Roof over the front of a robot's control cabinet, 200 a year. Datum: the robot's turning axis, +x to the rear, mm.

- Closes 2 mm steel walls at the front and both sides, from x -295 to 124 and y ±175, with front corners of radius 35. At x 124 it meets the rear roof edge to edge, 2 mm steel at the same height. The joints to the walls and to the rear roof must be tight against dust and splashes.
- The robot's foot, Ø230, is lowered through it at (0, 0). The cabinet may stand 5 off in any direction.
- M16 cable gland at (-190, 0).
- Air and signal outlet at (25, -138), needing a 40 x 16 passage.
- M4 screws come from above, and nobody can hold a nut inside: x -215, -115, -42, 20 at y ±161; x 112 at y ±75 and ±140; x -235, -135 at y ±101; x -13, 63 at y -138.

The walls are 2 mm steel, so the roof is 2 mm DC01 too and can be welded to them and to the rear roof, all round and without a gasket. It is flat, cut by laser to the shell's own outline.

The foot needs Ø230 plus 5 mm each way, which makes the hole Ø240. That leaves a web of about 10 mm to the outlet's passage. The gland gets a 16.5 hole.

Two millimetres hold fewer than three turns of an M4 thread. So the eighteen screw places are 5.4 holes for self-clinching nuts, pressed in from below before the roof is welded on. They can't turn or drop when a screw is driven from above. The roof is coated with the shell, threads masked.

CAD program (build123d, mm):

```python
"""Front roof."""

import math
from collections import namedtuple
from functools import cache
from build123d import *

CLINCH_HOLE = 5.4  # for a self-clinching nut M4
DOWEL_FLOAT = 1  # a dowel that only clocks a piece lies in a radial slot, so much longer than wide
FOOT_FLANGE = 230
CAB_FRONT = -295
CAB_HALF = 175
SEAMS = (-100, 124)
CAB_R = 35
SHEET = 2
BOX_FRONT = -255
BOX_LONG = 164
BOX_W = 184
BOX_FOOT = 16
OUTLET_X = 25
OUTLET_Y = -138
OUTLET_L = 100
ROOF_PLAY = 5
ROOF_HOLE = FOOT_FLANGE + 2 * ROOF_PLAY
FOOT_COVER_SCREWS = [(x, s * y) for x, y in ((-215, 161), (-115, 161), (-42, 161), (20, 161), (112, 140), (112, 75)) for s in (-1, 1)]


def corners(points):
    """A closed outline as (u, v, r), r being the radius of the arc that leads there (positive to the left), or 0 for a line.
    A third number on a point given is the size of its chamfer or, if negative, of its radius."""
    out = []
    for a, b, c in zip([points[-1], *points], points, [*points[1:], points[0]]):
        p, size = Vector(b[:2]), b[2] if len(b) > 2 else 0
        back, on = (Vector(a[:2]) - p).normalized(), (Vector(c[:2]) - p).normalized()
        leg = size if size >= 0 else -size / math.tan(math.radians(back.get_angle(on)) / 2)
        first, second = p + back * leg, p + on * leg
        out.append((first.X, first.Y, 0))
        if size:
            out.append((second.X, second.Y, math.copysign(size, on.cross(back).Z) if size < 0 else 0))
    return out


def sketch(points, plane=Plane.XZ):
    """The face inside such an outline; on XZ, its points are (radius, z)."""
    ends = corners(points)
    with BuildSketch(plane) as drawn:
        with BuildLine():
            for a, b in zip([ends[-1], *ends], ends):
                if b[2]:
                    RadiusArc(a[:2], b[:2], -b[2])
                elif math.dist(a[:2], b[:2]) > 1e-6:
                    Line(a[:2], b[:2])
        make_face()
    return drawn.sketch


def point(place, *p):
    return (place * Pos(*p)).position


def way(place, *d):
    return (point(place, *d) - place.position).normalized()


def grid(a, b):
    return [(x * a / 2, y * b / 2) for x in (-1, 1) for y in (-1, 1)]


DOWN = Vector(0, 0, -1)
Bore = namedtuple("Bore", "at along d depth m thread pitch sink kind", defaults=(0, 0, 0, 0, "drill"))


def plain(places, along, d, depth, kind="drill", sink=0):
    """Drilled holes; kind "flat" for a counterbore, "ream" for a dowel hole, "slot" for a dowel's milled slot."""
    return [Bore(Vector(p), Vector(along), d, depth, sink=sink, kind=kind) for p in places]


def moved(holes, place):
    return [h._replace(at=point(place, h.at), along=way(place, h.along)) for h in holes]


@cache
def drill_shape(d, depth, m, thread, sink, kind):
    mouth = [(sink / 2 + 0.5, -0.5), (d / 2, (sink - d) / 2)] if sink else [(m / 2, -0.5), (m / 2, thread), (d / 2, thread)] if m else [(d / 2, -0.5)]
    with BuildPart() as tool:
        revolve(sketch([(0, -0.5), *mouth, (d / 2, depth), (0, depth + (0 if kind == "flat" else 0.3 * d))]))
    return tool.part.solid()


def slot_shape(h):
    with BuildPart() as tool:
        with BuildSketch(Plane(h.at, x_dir=(h.at.X, h.at.Y, 0), z_dir=h.along)):
            SlotCenterToCenter(DOWEL_FLOAT, h.d)
        extrude(amount=h.depth)
    return tool.part.solid()


def drill(holes):
    add([slot_shape(h) if h.kind == "slot" else drill_shape(h.d, h.depth, h.m, h.thread, h.sink, h.kind).moved(Plane(h.at, z_dir=h.along).location) for h in holes], mode=Mode.SUBTRACT)


def at_z(places, z):
    return [(x, y, z) for x, y in places]


def cut_out(openings, plane, deep):
    if openings:
        with BuildSketch(plane) as cut:
            for x, y, *size in openings:
                with Locations((x, y)):
                    Circle(size[0] / 2) if len(size) == 1 else RectangleRounded(*size)
        extrude(cut.sketch, amount=deep, mode=Mode.SUBTRACT)


BOX_SCREWS = [(BOX_FRONT + BOX_LONG / 2 + x - 12, y) for x, y in grid(BOX_LONG - 64, BOX_W + BOX_FOOT + 2)]
OUTLET_SCREWS = [(OUTLET_X + s * (OUTLET_L / 2 - 12), OUTLET_Y) for s in (-1, 1)]
ROOF_SCREWS = BOX_SCREWS + OUTLET_SCREWS + FOOT_COVER_SCREWS
OUTLET_OPENING = (40, 16, 7)
BOX_LEAD_X = -190


def nut_holes(wall, places):
    """For clinch nuts, from a sheet's outer face."""
    return moved(plain(at_z(places, 0), DOWN, CLINCH_HOLE, SHEET + 1), wall)


def front_roof_holes():
    return nut_holes(Pos(0, 0, SHEET), ROOF_SCREWS)


outline = [(CAB_FRONT, -CAB_HALF, -CAB_R), (SEAMS[1], -CAB_HALF), (SEAMS[1], CAB_HALF), (CAB_FRONT, CAB_HALF, -CAB_R)]
thick = SHEET
openings = [(0, 0, ROOF_HOLE), (BOX_LEAD_X, 0, 16.5), (OUTLET_X, OUTLET_Y, *OUTLET_OPENING)]
holes = front_roof_holes()

with BuildPart() as piece:
    extrude(sketch(outline, Plane.XY), amount=thick)
    cut_out(openings, Plane.XY, thick)
    if holes:
        drill(holes)

result = piece.part
```
